Join a cup gripper rigidly to the end of a small robot's arm. Take the middle of the gripper's two upright pins as datum: they stand 16 mm apart, on a line turned 12 degrees from square to the arm. Two level pins come in from one side, square to the arm, 13.5 and 21.5 mm back from the datum. All four are snap pins for a 4.85 mm hole through 7.8 mm of material, with 5.6 mm recesses 1 mm deep. The level pins' axes lie 4.1 mm above the gripper beam's top face, and the arm's face is 4.1 mm to the side. A jammed cup pushes up or down with 2.3 N, 46 mm ahead of the datum. Used indoors by students; 1,000 a year.

The two pairs of pins lie at right angles, so one piece needs holes in two directions. I mould it in ABS as a short three-hole bar, toed out 12 degrees, on a stem. The bar's holes lie along the mould's pull, and side cores meet in the stem's two.

Bar and stem are 7.8 mm deep along their holes, so that the pins' barbs reach the far recesses. Across the holes they are 7.4 mm.

Pockets about 3 mm deep from both faces thin the bar between its holes, and the stem between bar and first hole. The stem's pocket is the weak section. Its side walls and 1.8 mm web give about 28 mm³ in bending, and the moment is 2.3 N x 56 mm = 129 N mm, so the stress is about 5 MPa. ABS carries that easily. The faces are drafted 0.8 degrees both ways from the middle.

The model, in FreeCAD:

```python
"""Wrist block. A three-hole bar, toed out, on a stem with two holes along x."""

import math
import FreeCAD as App
import Part
from FreeCAD import Vector

PITCH = 8.0
BEAM_W = 7.4
BEAM_T = 7.8
HOLE_D, RECESS_DEPTH = 4.85, 1.0
RECESS_D = 5.6  # 6.2 would leave a rim of 0.6, too thin to fill
POCKET_W, POCKET_WAIST, POCKET_DEPTH, HOLE_BOSS_D = 5.2, 2.4, 3.0, 7.4
DRAFT = 0.8
TOE_OUT = 12
WRIST_OFFSET = 13.5
ORIGIN = Vector(0, 0, 0)
X, Y, Z = Vector(1, 0, 0), Vector(0, 1, 0), Vector(0, 0, 1)
TO_YZ = App.Rotation(Vector(1, 1, 1), 120)  # x to y, y to z, z to x


def row(count, start=(0, 0), angle=0):
    """Hole centres one pitch apart."""
    return [(start[0] + k * PITCH * math.cos(math.radians(angle)), start[1] + k * PITCH * math.sin(math.radians(angle))) for k in range(count)]


def rectangle(width, length, y, z, inset=0):
    """The outline of a rectangle centred on x that starts at y, drawn in by inset."""
    x, low, high = width / 2 - inset, y + inset, y + length - inset
    return Part.makePolygon([Vector(-x, low, z), Vector(x, low, z), Vector(x, high, z), Vector(-x, high, z), Vector(-x, low, z)])


def slot(spacing, width, z=0):
    """The outline of a slot along x, centred, with its end centres spacing apart."""
    x, r = spacing / 2, width / 2
    return Part.Wire([
        Part.LineSegment(Vector(-x, -r, z), Vector(x, -r, z)).toShape(),
        Part.Arc(Vector(x, -r, z), Vector(x + r, 0, z), Vector(x, r, z)).toShape(),
        Part.LineSegment(Vector(x, r, z), Vector(-x, r, z)).toShape(),
        Part.Arc(Vector(-x, r, z), Vector(-x - r, 0, z), Vector(-x, -r, z)).toShape(),
    ])


def pockets():
    """The four pockets that are cored out between neighbouring holes of a beam."""
    size = (PITCH / 2, (POCKET_W - POCKET_WAIST) / 2, POCKET_WAIST / 2)
    floor = BEAM_T / 2 - POCKET_DEPTH
    inset = POCKET_DEPTH * math.tan(math.radians(2))
    room = Part.makeLoft([rectangle(*size, floor, inset), rectangle(*size, BEAM_T / 2)], True, True)
    for x in (-PITCH / 2, PITCH / 2):
        room = room.cut(Part.makeCone(HOLE_BOSS_D / 2 + 0.1, HOLE_BOSS_D / 2, POCKET_DEPTH, Vector(x, 0, floor)))
    rooms = [room, room.mirror(ORIGIN, Z)]
    rooms += [r.mirror(ORIGIN, Y) for r in rooms]
    return Part.makeCompound(rooms)


def pin_hole(thickness):
    """The room of one pin hole with a recess at each end, about z."""
    side = [(HOLE_D / 2, thickness / 2 - RECESS_DEPTH), (RECESS_D / 2 - 0.03, thickness / 2 - RECESS_DEPTH), (RECESS_D / 2, thickness / 2), (0, thickness / 2)]
    points = [Vector(r, 0, z) for r, z in side + [(r, -z) for r, z in reversed(side)]]
    return Part.Face(Part.makePolygon(points + points[:1])).revolve(ORIGIN, Z, 360)


WRIST_HOLES = (WRIST_OFFSET, WRIST_OFFSET + PITCH)

toe = App.Rotation(Z, -TOE_OUT)
bar = row(3, toe.multVec(Vector(-PITCH, 0, 0)), -TOE_OUT)
draft_inset = BEAM_T / 2 * math.tan(math.radians(DRAFT))

# Stem, widest at mid-height and rounded at its far end
stem = Part.makeLoft([
    rectangle(BEAM_T, 4 * PITCH, 0, -BEAM_T / 2, draft_inset),
    rectangle(BEAM_T, 4 * PITCH, 0, 0),
    rectangle(BEAM_T, 4 * PITCH, 0, BEAM_T / 2, draft_inset),
], True, True)
profile = Part.Face(slot(WRIST_HOLES[1], BEAM_W))
profile.Placement = App.Placement(Vector(-PITCH, WRIST_HOLES[1] / 2, 0), TO_YZ)
stem = stem.common(profile.extrude(Vector(2 * PITCH, 0, 0)))

# Toed-out bar
beam = Part.makeLoft([
    slot(2 * PITCH, BEAM_W - 2 * draft_inset, -BEAM_T / 2),
    slot(2 * PITCH, BEAM_W),
    slot(2 * PITCH, BEAM_W - 2 * draft_inset, BEAM_T / 2),
], True, True)
block = stem.fuse(beam.rotated(ORIGIN, Z, -TOE_OUT)).removeSplitter()

# Pin holes
hole = pin_hole(BEAM_T)
places = [App.Placement(Vector(x, y, 0), App.Rotation()) for x, y in bar]
places += [App.Placement(Vector(0, y, 0), TO_YZ) for y in WRIST_HOLES]
for place in places:
    block = block.cut(hole.transformed(place.toMatrix()))

# Pockets of the bar
cores = pockets()
for s in (-1, 1):
    place = App.Placement(toe.multVec(Vector(s * PITCH / 2, 0, 0)), toe)
    for core in cores.transformed(place.toMatrix()).Solids:
        block = block.cut(core)

# Pockets of the stem
size = (POCKET_W - 0.4, 5.0, WRIST_OFFSET / 2 + 0.4 - 5.0 / 2)
for side in (-1, 1):
    block = block.cut(Part.makeLoft([
        rectangle(*size, side * BEAM_T / 2),
        rectangle(*size, side * (BEAM_T / 2 - POCKET_DEPTH), POCKET_DEPTH * math.tan(math.radians(1))),
    ], True, True))

result = block.removeSplitter()
Part.show(result)
```
